This is the rear half of a robot forearm's outer skin; a front half closes it in the plane of the forearm's axis. Heights are below the elbow's axis, and x runs forward from the forearm's axis. The right arm takes the same part turned half round, so there it lies in front and x runs backward. The fixed elbow cover, 86 mm wide, ends at 119 mm, and the forearm turns under it by 90° each way. The inner bracket's flat rear face stands at x = -34 and can carry the skin at a height of 136 mm. The wrist's axis runs along x at 235 mm. Between x = -27 and 27 the wrist and hand swing sideways by up to 75°, and need that space free from 190 mm down. The hand also tilts fore and aft by up to 40°, about an axis 20 mm below the wrist's, and the cover on its outer side then reaches x = ±37. The skin is handled, knocked and replaced in the field. Annual need is 600.

A skin that gets replaced should come off without touching the joints, so it splits lengthwise, and every screw enters from this rear half. Two M3 screws fix it to the bracket through posts at 136 and 205 mm, both at y = 0. Two tapping screws at y = ±34 draw in the front half, whose outside stays free of heads.

The upper M3 screw alone wouldn't hold the skin against a sideways knock. Only friction would stop it turning about that screw: 500 N of clamping x 0.2 x 3.2 mm is 0.3 N m, or under 3 N at the tongue's end, 120 mm below. A turn of less than 2° closes the gap to the elbow cover. With the lower screw 69 mm away, the 0.2 mm of play round each lets the skin turn by 0.4 / 69, or 0.3°. That lifts the top edge by 43 x 0.4 / 69 = 0.25 mm at its sides; with 0.2 mm of play straight up, at most 0.45 mm of the 1 mm gap is used. The bracket's designer is asked for a second M3 thread, at 205 mm and y = 0, through its 6 mm wall. An M3 x 8 screw ends in that wall at x = -29, clear of the hand.

It is moulded in PC-ABS with a 2.5 mm wall. The mould opens along x, square to the split, and for release the skin leans by 1°, and the posts, screw wells and top edge by 0.6°. All posts point the same way, so no slides are needed for them.

The top edge starts at 120 mm, which leaves 1 mm to the elbow cover, and matches its 86 mm width there. From 189 mm down, the skin is cut away between the axis plane and x = -28, so the hand can swing through while it isn't tilted. The cut's corner is rounded at 12 mm, which leaves skin down to 196 mm at x = -27; the wrist swings no higher than 205 mm there. Tilted by its full 40°, the hand doesn't clear: its side cover strikes the tongue once the hand has swung about 15° outward. Cutting the tongue back wouldn't free it fully, as the bracket lies within the cover's reach too. So the controller's designer is asked to hold the tilt within 8° whenever the hand is more than 10° outward: the cover's upper end then reaches x = ±27, 1 mm short of the tongue. The hand loses the rest of its tilt there, which is for the lead engineer to accept. What remains is a tongue behind the bracket, with an oval boss, 39 mm wide and out to x = -46, over the wrist's bearing. The lower M3 screw's well opens in that boss's face.

The part in build123d (millimetres):

```python
"""Forearm rear. The origin lies on the forearm's axis, level with the elbow's; z runs up, so the brief's heights are negative here."""

import functools
import math
from bisect import bisect
from itertools import accumulate
from types import SimpleNamespace
from build123d import *

X, Y, Z = Vector(1, 0, 0), Vector(0, 1, 0), Vector(0, 0, 1)
FOREARM = 235
CLEARANCE = {2: 2.4, 2.5: 2.9, 3: 3.4, 4: 4.5, 5: 5.5, 6: 6.6, 8: 9}
COUNTERBORE = {2: 4.4, 2.5: 5.2, 3: 6.2, 4: 7.8, 5: 9.5, 6: 11}


def pm(value):
    return (-value, value)


WALL = 2.5
BOSS = (6, 2.45)  # for a tapping screw, outside and hole at its mouth
DRAFT = 1  # the skins lean by it to each side of a parting
SLOPE = math.tan(math.radians(DRAFT))
TORSO_SKIN = [(112, 130, -130, 102, 3.2), (200, 136, -146, 110, 3.2), (300, 142, -151, 116, 3.2), (400, 152, -152, 119, 3.2), (465, 161, -149, 118, 3.1),
              (512, 162, -142, 104, 3), (550, 153, -121, 79, 3), (575, 135, -93, 49, 2.8), (589, 113, -68, 22, 2.6), (595, 84, -52, 4, 2.4), (597, 52, -41, -7, 2.2)]
WAIST_SKIN = [(106, 155, -124, 92, 3), (160, 157, -126, 94, 3), (220, 155, -126, 94, 3), (270, 149, -126, 94, 3), (305, 141, -126, 94, 3)]
YOKE_SKIN = [(-87, 42, -43, 43, 2.1), (-70, 42, -47, 47, 2.3), (-50, 41, -55, 55, 2.9), (-30, 38, -61, 61, 3.8), (0, 37, -63, 63, 5),
             (15, 34, -63, 63, 5), (27, 25, -62, 62, 5), (34, 15, -61, 61, 5), (37, 6, -58, 58, 5)]
UPPER_SKIN = [(-335, 41, -36, 70, 3), (-285, 44, -43, 70, 3), (-240, 44, -46, 54, 2.6), (-190, 43, -46, 47, 2.4), (-140, 42, -44, 45, 2.2), (-88, 42, -43, 43, 2.1)]
ELBOW_SKIN = [(-119, 43, -63, 23, 2.1), (-90, 44, -66, 23, 2.3), (-60, 46, -68, 23, 2.8), (-30, 47, -65, 32, 3.6), (0, 47, -53, 42, 4.5),
              (18, 47, -41, 38, 4.5), (32, 46, -28, 27, 4.5), (39, 44, -15, 15, 4.5), (42, 41, -6, 6, 4.5)]
FOREARM_SKIN = [(-258, 7, -39, 39, 4), (-254, 14, -41, 41, 4), (-246, 21, -42, 42, 4), (-228, 23, -43, 43, 4), (-205, 26, -44, 44, 3.4),
                (-175, 37, -44, 44, 2.9), (-145, 42, -44, 44, 2.4), (-120, 43, -43, 43, 2.1)]
HEAD_SKIN = [(-37, 15, 68, 94, 2), (-28, 33, 36, 103, 2.2), (-8, 51, -18, 110, 2.4), (25, 66, -35, 117, 2.5), (70, 80, -44, 124, 2.6), (115, 87, -49, 124, 2.6),
             (150, 83, -48, 114, 2.5), (176, 67, -39, 93, 2.4), (193, 42, -16, 64, 2.1), (201, 13, 10, 38, 2)]
BOWL_SKIN = [(112, 52, -22, 150, 3), (127, 66, -36, 160, 2.8), (150, 80, -52, 170, 2.8), (164, 92, -66, 175, 2.8)]
PALM_SKIN = [(-134, 12, -40, 38, 4), (-122, 15, -42, 39, 4), (-95, 17, -43, 39, 3.4), (-68, 19, -38, 35, 2.8), (-52, 21, -28, 27, 2.3), (-43, 21, -22, 22, 2)]
TIP_SKIN = [(-42, 2, -5, -1, 2), (-39, 5, -7, 2, 2.2), (-30, 7, -7, 5, 2.5), (-18, 8, -8, 8, 3), (-9, 8, -8, 8, 3.5)]
SKINS = {"torso": TORSO_SKIN, "waist": WAIST_SKIN, "yoke": YOKE_SKIN, "upper": UPPER_SKIN, "elbow": ELBOW_SKIN, "forearm": FOREARM_SKIN, "head": HEAD_SKIN, "bowl": BOWL_SKIN, "palm": PALM_SKIN, "tip": TIP_SKIN}
SHUT_ENDS = {"torso": "top", "yoke": "top", "elbow": "top", "forearm": "bottom", "head": "top", "bowl": "bottom"}
PARTINGS = {"torso": "X", "yoke": "X", "upper": "XY", "elbow": "Y", "forearm": "X"}  # the axes that their moulds open along
ARM_SKINS = ("yoke", "upper", "forearm")  # widest at x = 0
FOREARM_TIES, FOREARM_ANCHORS = [(y, -138) for y in pm(34)], [(0, -136), (0, -205)]  # the lower anchor keeps the skin from turning about the upper one
WRIST_FORK = (28, 34)


def section(z, half, back, front, n, mid, leans):
    """The outline of a skin at height z, widest at x = mid. It leans in from x = mid and from y = 0 by the two slopes: a mould's draft."""
    edges, shares = [], [(math.sin(k * math.pi / 200) ** (2 / n), math.sin((100 - k) * math.pi / 200) ** (2 / n)) for k in range(101)]
    for way, deep in ((1, front - mid), (-1, mid - back)):
        in_y, in_x = min(leans[0] * deep, 0.3 * half), min(leans[1] * half, 0.3 * deep)
        for side in (1, -1):
            fine = [Vector(mid + way * (deep - in_x * v) * u, side * (half - in_y * u) * v, z) for u, v in shares]
            run = [0, *accumulate((b - a).length for a, b in zip(fine, fine[1:]))]
            spots = [(bisect(run, s := run[-1] * k / 6) - 1, s) for k in range(1, 6)]
            points = [fine[0], *(fine[i] + (fine[i + 1] - fine[i]) * ((s - run[i]) / (run[i + 1] - run[i])) for i, s in spots), fine[-1]]
            ways = [v.normalized() * (run[-1] / 6) for v in (Vector(way * deep, -side * in_y), Vector(way * in_x, -side * half))]
            edges.append(Edge.make_spline(points, ways, parameters=list(range(7)), scale=False))
    return Wire(edges)


def even(rows, count):
    """Rows at even steps, on curves that pass through the given ones and never overshoot them."""
    steps = [math.hypot(b[0] - a[0], max(abs(v - u) for u, v in zip(a[1:4], b[1:4]))) for a, b in zip(rows, rows[1:])]
    rates = [[(v - u) / h for u, v in zip(a, b)] for a, b, h in zip(rows, rows[1:], steps)]
    slopes = [rates[0], *([2 * p * q / (p + q) if p * q > 0 else 0 for p, q in zip(a, b)] for a, b in zip(rates, rates[1:])), rates[-1]]
    out = []
    for i in range(count):
        s, k = i * sum(steps) / (count - 1), 0
        while k < len(steps) - 1 and s > steps[k]:
            s, k = s - steps[k], k + 1
        t, h = s / steps[k], steps[k]
        out.append([(1 + 2 * t) * (1 - t) ** 2 * a + t * (1 - t) ** 2 * h * p + t * t * (3 - 2 * t) * b + t * t * (t - 1) * h * q for a, b, p, q in zip(rows[k], rows[k + 1], slopes[k], slopes[k + 1])])
    return out


@functools.cache
def body(name, inset=0.0):
    """A smooth solid through a skin's rows. With inset: the room inside it, which runs past its open ends; with a negative one: a panel that stands proud of it."""
    rows, shut = SKINS[name], SHUT_ENDS.get(name)
    if inset < 0:
        rows = [(z - inset * (z > rows[1][0]), half - inset, back + inset, front - inset, n) for z, half, back, front, n in rows]
    if inset > 0:
        fine, inner = even(rows, 600), []
        low, high = rows[0][0] + inset * (shut == "bottom"), rows[-1][0] - inset * (shut == "top")
        for z, *_, n in even(rows, 16):
            z = low + (z - rows[0][0]) * (high - low) / (rows[-1][0] - rows[0][0])
            near = [(r, math.sqrt(inset ** 2 - (r[0] - z) ** 2)) for r in fine if abs(r[0] - z) < inset]
            inner.append([z, min(r[1] - w for r, w in near), max(r[2] + w for r, w in near), min(r[3] - w for r, w in near), n])
        inner[0][0] -= shut != "bottom"
        inner[-1][0] += shut != "top"
        rows = inner
    rows, sections = even(rows, 18), []
    for k, row in enumerate(rows):
        a, b = rows[max(k - 1, 0)], rows[min(k + 1, len(rows) - 1)]
        steep = [min(math.hypot(1, (b[i] - a[i]) / (b[0] - a[0])), 4) for i in (1, 3)]
        leans = [SLOPE * s * (axis in PARTINGS.get(name, "")) for s, axis in zip(steep, "XY")]
        sections.append(section(*row, 0 if name in ARM_SKINS else (row[2] + row[3]) / 2, leans))
    return Solid.make_loft(sections)


def outline(*corners):
    """A flat face within the corners (u, v) or (u, v, radius of its rounding)."""
    points, arcs = [Vector(*c[:2]) for c in corners], []
    for k, corner in enumerate(corners):
        p, r = points[k], corner[2] if len(corner) > 2 else 0
        a, b = (points[k - 1] - p).normalized(), (points[(k + 1) % len(points)] - p).normalized()
        half = math.acos(max(-1, min(1, a.dot(b)))) / 2
        arcs.append((p + a * (r / math.tan(half)), p + (a + b).normalized() * (r / math.sin(half) - r), p + b * (r / math.tan(half))) if r else (p, None, p))
    return closed(arcs)


def closed(arcs):
    edges = []
    for (first, middle, last), following in zip(arcs, arcs[1:] + arcs[:1]):
        if middle is not None:
            edges.append(Edge.make_three_point_arc(first, middle, last))
        if (following[0] - last).length > 1e-5:
            edges.append(Edge.make_line(last, following[0]))
    return Face(Wire(edges))


def oblong(u0, u1, v0, v1, r=0):
    return outline((u0, v0, r), (u1, v0, r), (u1, v1, r), (u0, v1, r))


def both_sides(*corners):
    """An outline that is symmetric about u = 0, from its corners on the side of positive u."""
    return outline(*corners, *[(-c[0], *c[1:]) for c in reversed(corners) if c[0]])


def spot(axis, level, u=0, v=0):
    """The point (u, v) of the plane across an axis: (y, z) across X, (x, z) across Y, (x, y) across Z."""
    return Vector(level, u, v) if axis.X else Vector(u, level, v) if axis.Y else Vector(u, v, level)


def across(axis, level):
    return Plane(spot(axis, level), x_dir=Y if axis.X else X, z_dir=X if axis.X else -Y if axis.Y else Z)


def pad(sketch, axis, start, end, mode=Mode.ADD):
    """Extrudes a sketch, or several, along an axis from one level to another."""
    faces = [across(axis, start) * f for f in (sketch if isinstance(sketch, list) else [sketch])]
    extrude(faces, amount=end - start, dir=axis, mode=mode)


def prism(sketch, axis, start, end, taper=0):
    """The same as a solid of its own, which narrows toward its end by the taper in degrees."""
    face, way = across(axis, start) * sketch, axis * (end - start)
    return Solid.extrude_taper(face if face.normal_at().dot(way) > 0 else -face, way, taper) if taper else Solid.extrude(face, way)


def trim(sketch, axis, start=-900, end=900):
    """Keeps only what lies within the sketch."""
    pad(sketch, axis, start, end, Mode.INTERSECT)


def drill(way, level, points, *steps):
    """Holes that enter at a level and run along way; each step is (diameter, depth)."""
    tools = [Solid.make_cylinder(d / 2, depth, Plane(spot(way, level, *p), z_dir=way)) for p in points for d, depth in steps]
    add(tools, mode=Mode.SUBTRACT)


def cones(way, level, points, d, length=70):
    """Round pins that widen along way by a mould's draft."""
    return [Solid.make_cone(d / 2, d / 2 + 0.6 * SLOPE * length, length, Plane(spot(way, level, *p), z_dir=way)) for p in points]


def posts(form, way, level, points, d=9.2, hole=0):
    """Posts from a level out into the wall of a form; those for tapping screws are cored down to that wall."""
    with BuildPart() as pillars:
        add(cones(way, level, points, d))
        add(form(WALL / 2), mode=Mode.INTERSECT)
        if hole:
            add(cones(-way, level + 70 * sum(way), points, hole - 1.2 * SLOPE * 70), mode=Mode.SUBTRACT)
    return pillars.part


def wells(way, level, points, floor=3, d=COUNTERBORE[3]):
    """The room for the heads of screws that pass along way through a cover, whose foot lies at that level."""
    return cones(-way, level - floor * sum(way), points, d)


def sunk_screws(way, level, points, floor=3):
    drill(-way, level, points, (CLEARANCE[3], floor))
    add(wells(way, level, points, floor), mode=Mode.SUBTRACT)


def beyond(way, z, out):
    """What lies beyond a shell's end at height z, with draft from the parting."""
    rise = z - out * (0.1 + 100 * 0.6 * SLOPE)
    return prism(both_sides((0, z - out * 0.1), (100, rise), (100, z + 50 * out)), Y if way.X else X, -100, 100)


@functools.cache
def forearm_form(inset=0.0):
    """With an oval boss over each end of the wrist's axis."""
    oval = lambda x, half: (across(X, x) * oblong(-half, half, -FOREARM - half, -FOREARM + 22 + half, half - 0.1)).outer_wire()
    with BuildPart() as form:
        add(body("forearm", inset) - beyond(X, FOREARM_SKIN[0][0] + inset, -1))
        for way in (1, -1):
            add(Solid.make_loft([oval(way * x, half - inset * share) for x, half, share in ((26, 19.6, 1), (40 - inset / 4, 19.2, 1), (44 - inset * 0.7, 18, 0.8), (46 - inset, 15, 0.3))], ruled=True))
    return form.part


def forearm_cuts(side):
    return [beyond(X, FOREARM_SKIN[-1][0], 1)], [prism(both_sides((WRIST_FORK[0], -320), (WRIST_FORK[0], -FOREARM + 45.5, 12), (0, -FOREARM + 46.5)), Y, -100, 100)]


FOREARM_SHELL = SimpleNamespace(form=forearm_form, cuts=forearm_cuts, way=X, ties=FOREARM_TIES, anchors=FOREARM_ANCHORS, foot=-WRIST_FORK[1])
shell = FOREARM_SHELL
screwed = True

side = -shell.way if screwed else shell.way
with BuildPart() as half:
    add(shell.form() - shell.form(WALL))
    trim(oblong(-500, 500, -500, 500), Vector(*map(abs, side)), 0.15 * sum(side), 300 * sum(side))
    for cuts in shell.cuts(sum(side)):
        if cuts:
            add(cuts, mode=Mode.SUBTRACT)
    if screwed:
        for level, points in ((0, shell.ties), (shell.foot, shell.anchors)):
            add(posts(shell.form, side, level, points))
            sunk_screws(shell.way, level, points)
    else:
        add(posts(shell.form, side, 0, shell.ties, *BOSS))

result = half.part
```
